The battery of a toy quadcopter slides in sideways under its frame. This part holds it there. Datum: on the floor, where the frame's middle plane crosses the seated battery's long centreline; x in the direction of insertion, z up.

- Battery: 22.8 mm wide, z 2.8 to 12.8, nose at x 22.7. On the -y side a rail above z 8.6 reaches y -14.7, and a sprung hook at x -16.5 to -13.9 reaches y -15.7.
- A five-blade header, 12.4 x 2.5 x 7 mm with a 14.8 mm flange, faces the battery at x 22.9, centred at z 9.15, with solder tails 2.3 mm long behind it, 10.6 mm across the row. It goes in from above and takes the plugging force.
- The frame's underside is at z 13. It has 1.1 mm pilot holes at (±9, -17.6) and (±4, 14.3), and 1.5 mm holes at (±5, -17.6).
- A screwdriver must reach (±11.9, 3.9) from below. The cell needs air.
- Stay 1.5 mm off the floor; hard landings may still hit it.
- 100,000 a year.

Hard landings on a thin floor call for a tough plastic, so this is a PA6 moulding with 0.8 mm walls, open at the top where the frame closes it.

The bay leaves the battery about 0.2 mm a side, and its floor is 0.1 mm below it. That puts the underside at z 1.9. On the -y side the bay widens only above z 8.4, so the rail fits there and nowhere else: a battery turned round won't enter. The mouth flares to guide it in. A window in the side wall catches the hook.

At the far end a wall stops the battery's nose. Behind it a box seats the header, with shoulders before and behind its flange that take the pull and push of plugging.

Four floor windows, 7.8 mm wide, cool the cell and pass the screwdriver. Two 1.3 mm pins locate the cover before four 1.4 mm screws hold its flanges.

The model, in CadQuery:

```python
"""Belly cover."""

import cadquery as cq

WALL = 1
THIN = 0.8
DRAFT = 1
PLAY = 0.1
FLOOR_Z = 13  # underside of tray and arms
BOARD_HOLE = 1.6
PACK_Y = 21
CELL_T = 7
CELL_ROOM = 0.9  # over the cell: 0.1 of tape, and 11% for it to swell
PACK_W = 22.8
PACK_NOSE = 22.7
PACK_WALL = 1.05
PACK_TOP, PACK_SEAM = FLOOR_Z - 2 * PLAY, 8.6
PACK_Z = PACK_TOP - 2 * PACK_WALL - CELL_T - CELL_ROOM
POLES = 5
POLE_PITCH = 2.5
POLE_TAIL = 2.3
SOCKET_H = 5
HEADER_W, HEADER_FLANGE, HEADER_L, HEADER_H = 12.4, 14.8, 2.5, 7
POLE_Z = PACK_TOP - PACK_WALL - PLAY - SOCKET_H / 2
HEADER_FACE = PACK_NOSE + 2 * PLAY
LATCH_T = 1.6
LATCH_GAP = 1.7
HOOK_X = -16.5
HOOK_L = 2.6
RAIL_OUT = LATCH_GAP + LATCH_T  # a rail in line with the latch lets it in one way only
BAY_HALF, BAY_MOUTH, BAY_FLARE = PACK_W / 2 + 3 * PLAY, -20.5, 0.6
BAY_FLOOR, BAY_STEP = PACK_Z - PLAY, PACK_SEAM - 2 * PLAY
BAY_Z = BAY_FLOOR - THIN
BAY_END, BAY_END_HALF = HEADER_FACE + HEADER_L + POLE_TAIL + 0.5, (POLES - 1) / 2 * POLE_PITCH + 0.8  # the box round the battery plug's tails
BAY_WINDOWS = [(x0, x1, *sorted((s * 1.2, s * 9))) for x0, x1 in ((-16.5, -0.5), (2, 19)) for s in (1, -1)]  # cool the cell, pass the driver, and are too narrow for a finger
BAY_SCREWS = [(s * x, PACK_Y + y) for x, y in ((9, -BAY_HALF - RAIL_OUT - 2.6), (4, BAY_HALF + 2.6)) for s in (1, -1)]
BAY_PINS, PIN_D = [(s * 5, BAY_SCREWS[0][1]) for s in (1, -1)], 1.3  # locate the belly cover


def outline(points):
    return cq.Sketch().polygon([*points, points[0]])


def oblong(x0, x1, y0, y1, radius=0):
    plan = outline([(x0, y0), (x1, y0), (x1, y1), (x0, y1)])
    return plan.vertices().fillet(radius) if radius else plan


def prism(plan, z0, z1, slope=DRAFT):
    """The plan at height z0, drawn up or down to z1 and narrowing by that draft."""
    return cq.Workplane("XY", origin=(0, 0, z0)).placeSketch(plan).extrude(z1 - z0, taper=slope)


def turned(profile):
    """A solid of revolution about z from (radius, height) points."""
    return cq.Workplane("XZ").polyline(profile).close().revolve(360, (0, 0, 0), (0, 1, 0))


def wedge(profile, width, plane="XZ"):
    """A side profile, drawn out to that width about its plane."""
    return cq.Workplane(plane).polyline(profile).close().extrude(width / 2, both=True)


def bay(front, wall, end, z):
    """The bay up to that end and down to z, with a funnel for a mouth; front is how far it reaches to the latch's side."""
    rear, front = BAY_HALF + wall, -front - wall
    body = outline([(BAY_MOUTH - 1, front), (end + wall, front), (end + wall, rear), (BAY_MOUTH - 1, rear)])
    body = body.vertices(">X").fillet(0.5 + wall)
    # the funnel's flanks run on into the body
    inner = BAY_MOUTH + 6 * BAY_FLARE
    mouth = outline([
        (BAY_MOUTH - 1, front - BAY_FLARE),
        (BAY_MOUTH, front - BAY_FLARE),
        (inner, front + BAY_FLARE),
        (inner, rear - BAY_FLARE),
        (BAY_MOUTH, rear + BAY_FLARE),
        (BAY_MOUTH - 1, rear + BAY_FLARE),
    ])
    return prism(body, FLOOR_Z, z).union(prism(mouth, FLOOR_Z, z))


def bay_room():
    """The battery's way, stepped for its rail, and the seat of the battery plug behind the wall that stops it."""
    stop, seat, back, flange = PACK_NOSE + 0.08, POLE_Z - HEADER_H / 2, HEADER_FACE + HEADER_L + PLAY, HEADER_FLANGE / 2 + 2 * PLAY
    lead_in = wedge(
        [(BAY_MOUTH - 1, BAY_FLOOR - 0.4), (BAY_MOUTH, BAY_FLOOR - 0.4), (BAY_MOUTH + 1.2, BAY_FLOOR), (BAY_MOUTH - 1, BAY_FLOOR)],
        2 * PACK_W,
    ).intersect(bay(BAY_HALF, 0, stop, BAY_Z))
    return (
        bay(BAY_HALF, 0, stop, BAY_FLOOR)
        .union(bay(BAY_HALF + RAIL_OUT, 0, stop, BAY_STEP))
        .union(lead_in)
        .union(prism(oblong(stop + THIN - 0.1, back, -flange, flange), FLOOR_Z, seat, 0.6))  # its shoulders take the battery's push
        .union(prism(oblong(stop - 1, back - 0.5, -HEADER_W / 2 - 2 * PLAY, HEADER_W / 2 + 2 * PLAY), FLOOR_Z, seat))
        .union(prism(oblong(back - 0.5, BAY_END, -BAY_END_HALF, BAY_END_HALF, 0.4), FLOOR_Z, seat))
    )


def make_belly_cover():
    (front_x, front_y), (rear_x, rear_y) = ((x, y - PACK_Y) for x, y in BAY_SCREWS[::2])
    side = -BAY_HALF - RAIL_OUT
    cover = bay(BAY_HALF, THIN, PACK_NOSE + 0.08, BAY_Z)
    cover = cover.union(bay(BAY_HALF + RAIL_OUT, THIN, PACK_NOSE + 0.08, BAY_STEP - THIN))
    for end, half in ((HEADER_FACE + HEADER_L + PLAY, HEADER_FLANGE / 2 + 2 * PLAY), (BAY_END, BAY_END_HALF)):  # the battery plug's box
        cover = cover.union(prism(oblong(PACK_NOSE - 2, end + THIN, -half - THIN, half + THIN, 1.2), FLOOR_Z, POLE_Z - HEADER_H / 2 - THIN))
    cover = cover.union(prism(oblong(BAY_MOUTH, front_x + 2.5, front_y - 1.8, side + 1, 1.5), FLOOR_Z, FLOOR_Z - THIN))  # flanges
    cover = cover.union(prism(oblong(-rear_x - 2.5, rear_x + 2.5, BAY_HALF - 2, rear_y + 1.8, 1.5), FLOOR_Z, FLOOR_Z - THIN))
    cover = cover.cut(cq.Workplane("YZ", origin=(BAY_MOUTH, 0, 0)).rect(100, 100).extrude(-10))
    cover = cover.cut(bay_room())
    for window in BAY_WINDOWS:
        cover = cover.cut(prism(oblong(*window, 2), BAY_Z, BAY_FLOOR))
    cover = cover.cut(prism(oblong(HOOK_X - 0.25, HOOK_X + HOOK_L + 0.4, side - 2, side + 0.3), BAY_STEP - THIN, FLOOR_Z - THIN))  # the hook's window
    cover = cover.cut(
        cq.Workplane("XY", origin=(0, 0, FLOOR_Z))
        .pushPoints([(x, y - PACK_Y) for x, y in BAY_SCREWS])
        .circle(BOARD_HOLE / 2)
        .extrude(-THIN)
    )
    r, top = PIN_D / 2, FLOOR_Z + WALL
    pin = turned([(0, FLOOR_Z), (r, FLOOR_Z), (r, top - 0.3), (r - 0.25, top), (0, top)])
    for x, y in BAY_PINS:
        cover = cover.union(pin.translate((x, y - PACK_Y, 0)))
    return cover


result = make_belly_cover()
```
